- Turns a servo's position sensor with its output shaft. Any lost motion here becomes position error.
- Datum: the shaft's lower end face, depths downward, mm.
- Shaft: a slot in that face, 5.4 × 3.1, 2.8 deep, with 0.5 radii at its bottom edge.
- Sensor: a rotor with a D-shaped through hole, 4.0 across and 3.5 over the flat, from 4.9 to 6.9 below the face. The flat is square to the slot's long axis.
- Between them, a fixed floor 1.1 below the face has a round hole, 4.4 across at its narrowest.
- Above that floor, a bearing ring with an 8 mm bore surrounds the space.
- It goes into the shaft first; the sensor is then pushed on by hand.
- Torque is only the sensor's drag, at 295°/s. Greasy surroundings.
- 20,000 a year.

Two keyed ends with no play are cheapest in a material that gives a little. Acetal moulds accurately, slides well and stands grease.

A tongue, 5.3 × 3.04 and 2.4 high, enters the slot. A collar, 5.6 across and 1 mm thick, stops it against the shaft's face and stays 0.1 mm above the fixed floor. The stem below is 3.94 across with a flat, and reaches 6.9 mm down, right through the rotor.

Both ends are 0.06 mm loose by themselves, so crush ribs take up the play. Four on the tongue measure 3.18 across in the 3.1 slot. Two on the stem's flat and one on its back measure 3.58 in the 3.5 hole. That is a grip of 0.08 mm at each end, centred because it acts from both sides. The ribs stop 0.5 mm short of the tips, so each end finds its hole before it grips.

A 1.5 mm core, 4.5 deep, thins the stem against sinking.

CAD program (FreeCAD, mm):

```python
"""Sensor coupling. Its tongue is pushed up into the shaft's slot, and its flatted stem passes down through the fixed floor into the sensor's rotor. The shaft's lower end face is at z = 0."""

import math

import FreeCAD as App
import Part
from FreeCAD import Vector

DRAFT = 0.6
SHELL_H = 18.6
BOTTOM_JOINT = 10.2  # a joint of the servo's case, above the surface that the servo stands on
TOP_JOINT = BOTTOM_JOINT + SHELL_H
END_PLAY = 0.1
OUTPUT_FOOT = -12.6
LOWER_BEARING_Z = -13.4
RING_RELIEF = 0.3  # behind each bearing's inner ring
SLOT_L = 5.4
SLOT_W = 3.1
SENSOR_FLOOR = LOWER_BEARING_Z - RING_RELIEF
POT_H = 2.1
POT_SHAFT_D = 4
POT_FLAT = 3.5
COUPLING_D, TONGUE_H, STEM_CORE_D, STEM_CORE_DEPTH = 5.6, 2.4, 1.5, 4.5
KEY_PLAY, RIB_D, RIB_PITCH, RIB_BITE, RIB_LEAD = 0.06, 0.5, 1.7, 0.04, 0.5  # crush ribs on the tongue, and on the stem's flat and back, take out the backlash
LIP_H = 1.2
BOARD_T = 1.2
BOARD_Z = BOTTOM_JOINT + LIP_H
BOARD_SEAT = BOARD_Z + BOARD_T - TOP_JOINT


def d_shape(d, flat):
    r = d / 2
    x = flat - r
    y = math.sqrt(r**2 - x**2)
    arc = Part.Arc(Vector(x, y, 0), Vector(-r, 0, 0), Vector(x, -y, 0))
    line = Part.LineSegment(Vector(x, -y, 0), Vector(x, y, 0))
    return Part.Face(Part.Wire([arc.toShape(), line.toShape()]))


def slot_shape(length, width):
    r = width / 2
    x = length / 2 - r
    edges = [
        Part.LineSegment(Vector(-x, -r, 0), Vector(x, -r, 0)).toShape(),
        Part.Arc(Vector(x, -r, 0), Vector(x + r, 0, 0), Vector(x, r, 0)).toShape(),
        Part.LineSegment(Vector(x, r, 0), Vector(-x, r, 0)).toShape(),
        Part.Arc(Vector(-x, r, 0), Vector(-x - r, 0, 0), Vector(-x, -r, 0)).toShape(),
    ]
    return Part.Face(Part.Wire(edges))


def edges_at(shape, z):
    return [e for e in shape.Edges if abs(e.BoundBox.ZMin - z) < 1e-3 and abs(e.BoundBox.ZMax - z) < 1e-3]


collar, tip = SENSOR_FLOOR + END_PLAY - OUTPUT_FOOT, BOARD_SEAT - BOARD_T - POT_H - OUTPUT_FOOT
slope = math.tan(math.radians(DRAFT))

stem = d_shape(POT_SHAFT_D - KEY_PLAY, POT_FLAT - KEY_PLAY).extrude(Vector(0, 0, tip))
stem = stem.makeChamfer(0.3, edges_at(stem, tip))
disc = Part.makeCone(COUPLING_D / 2 + collar * slope, COUPLING_D / 2, -collar, Vector(0, 0, collar))
tongue = slot_shape(SLOT_L - 0.1, SLOT_W - KEY_PLAY).extrude(Vector(0, 0, TONGUE_H))
tongue = tongue.makeChamfer(0.3, edges_at(tongue, TONGUE_H))
coupling = stem.multiFuse([disc, tongue]).removeSplitter()

core = Part.makeCone(STEM_CORE_D / 2 + STEM_CORE_DEPTH * slope, STEM_CORE_D / 2, STEM_CORE_DEPTH, Vector(0, 0, tip))
coupling = coupling.cut(core)

rib_y = (SLOT_W + 2 * RIB_BITE - RIB_D) / 2
ribs = [
    Part.makeCylinder(RIB_D / 2, TONGUE_H - RIB_LEAD, Vector(x, y, 0))
    for x in (-RIB_PITCH / 2, RIB_PITCH / 2)
    for y in (-rib_y, rib_y)
]
rib_x = POT_FLAT - POT_SHAFT_D / 2 + RIB_BITE - RIB_D / 2
back_x = RIB_D / 2 - RIB_BITE - POT_SHAFT_D / 2
for x, y in [(rib_x, -RIB_PITCH / 2), (rib_x, RIB_PITCH / 2), (back_x, 0)]:
    ribs.append(Part.makeCylinder(RIB_D / 2, -(tip + RIB_LEAD), Vector(x, y, tip + RIB_LEAD)))

result = coupling.multiFuse(ribs).removeSplitter()
Part.show(result)
```
